- Holds an eccentric sleeve lengthwise in its housing while letting it turn, and ends that turn after 105°. The sleeve carries the worm of a rotary table.
- Datum: the housing's flat deck; depths run downwards.
- Housing: reamed 8 mm hole, which breaks into the sleeve's bore 10.4 mm deep. Two M4 threads lie 8 mm to each side of it, in line with the sleeve. They too break into the bore 10.4 mm deep, so their screws must end short of that.
- Sleeve: axis 38 mm deep, 4.4 mm to one side of the hole. Its groove is 8.2 mm wide with a floor at 20.5 mm radius.
- A 6 mm peg in the groove must meet the part with its side 22 mm above the sleeve's axis.
- An adjusting screw, in a hole with an 8 mm mouth 19.9 mm away across the sleeve, must stay within reach of a key.
- Side load: worm thrust of up to 3.6 kN.
- Coolant on the deck; removable for service. 40 a year.

All of the 3.6 kN may land on the few millimetres of pin that stand in the groove. On a 7.97 mm pin that is 3,600 / 50 = 72 MPa in shear. With the load 2.8 mm from the bore's edge, bending adds about 200 MPa. Alloy steel 42CrMo4 carries this with a good reserve.

The pin is 16 mm long, so its tip stands 22 mm above the sleeve's axis. It reaches 5.6 mm into the groove and stays 1.5 mm off the floor. The sleeve's peg strikes the edge of the tip, so that edge is broken by only 0.1 mm; a larger bevel would let the sleeve turn too far.

A head 28 mm across and 3 mm thick sets the depth and takes two M4 x 10 screws, one of them countersunk, which reach 7 mm into the housing and stay clear of the sleeve. It ends nearly 2 mm short of the adjusting screw's hole, which stays open for the key.

Pin and head are turned from one bar, drilled and blackened.

The part in CadQuery (millimetres):

```python
"""Stop pin."""

import cadquery as cq

SLIP = 0.03
DECK = -50
SLEEVE_W = -88
PIN_D = 8
PIN_TIP = 22

PIN_SCREW_OFFSET = 8
HEAD_D = 28
HEAD_T = 3
EDGE = 0.1
SCREW_D = 4.5
COUNTERSINK_D = 9

tip_z = SLEEVE_W + PIN_TIP - DECK

# Pin, with its tip edge broken
pin = (
    cq.Workplane("XY", origin=(0, 0, tip_z))
    .circle((PIN_D - SLIP) / 2)
    .extrude(-tip_z)
    .faces("<Z")
    .edges()
    .chamfer(EDGE)
)

# Head, with both rims broken
head = (
    cq.Workplane("XY")
    .circle(HEAD_D / 2)
    .extrude(HEAD_T)
    .edges("%CIRCLE")
    .chamfer(EDGE)
)

# One plain and one countersunk screw hole
result = (
    head.union(pin)
    .faces(">Z")
    .workplane(origin=(0, 0, HEAD_T))
    .pushPoints([(0, PIN_SCREW_OFFSET)])
    .hole(SCREW_D)
    .faces(">Z")
    .workplane(origin=(0, 0, HEAD_T))
    .pushPoints([(0, -PIN_SCREW_OFFSET)])
    .cskHole(SCREW_D, COUNTERSINK_D, 90)
)
```
